One small wheel is to serve two places in a toy robot, 500,000 a year.
- *In the shoes:* a pair on a 2 mm knurled steel axle carries the front of each shoe. The axle turns in plain holes 7 mm over the floor. The robot weighs up to 850 g and steers by running its feet at different speeds, which drags these wheels sideways.
- *In the disc launcher:* a single wheel on a 2 × 12 mm steel pin, which turns with it, backs up a foam disc 5 mm thick while a driven roller throws it. The wheel's rim runs at up to 16 m/s. The channel is 5.8 mm high, and a raised ring round the pin takes 0.3 mm of that.
- In both places the wheel must not slip on its steel.

Using one wheel twice saves a mould, and the floor sets its size: with the axle 7 mm up, it is 14 mm across. The launcher sets its width: 5 mm in a channel of 5.8 mm leaves it free.

At 16 m/s on the rim it spins at about 22,000 rpm, so it should be light and round. It is therefore dished, with a 1.5 mm web between a thin hub and a 1.3 mm rim, and injection moulded in acetal.

It has no tyre. In the shoes, bare acetal slides sideways as the robot steers, where rubber would hold the front back. In the launcher it need only roll along with the foam.

The bore is 1.95 mm, a press on the 2 mm steel; acetal bears the stretch, and the short chamfer at one end of the bore helps the pin to start. Axle and wheel turn as one, so the bearings are in the neighbouring plastic.

The part in CadQuery (millimetres):

```python
"""Idler wheel."""

import cadquery as cq

GRIP = 0.05  # press fits, on the diameter
TYRE_W = 5  # width of the wheel, which has no tyre
IDLER_D = 14


def turned(*profile):
    """A body of revolution about z, from (radius, z) corners."""
    return cq.Workplane("XZ").polyline(profile).close().revolve(360, (0, 0), (0, 1))


def dished_wheel(d):
    """Hub, web and rim, from z = 0 to the wheel's width."""
    return turned(
        (1 - GRIP / 2, 0),
        (d / 2, 0),
        (d / 2, TYRE_W),
        (d / 2 - 1.3, TYRE_W),
        (d / 2 - 1.4, 1.5),
        (2.7, 1.5),
        (2.6, TYRE_W),
        (1.3, TYRE_W),
        (1 - GRIP / 2, TYRE_W - 0.4),
    )


result = dished_wheel(IDLER_D)
```
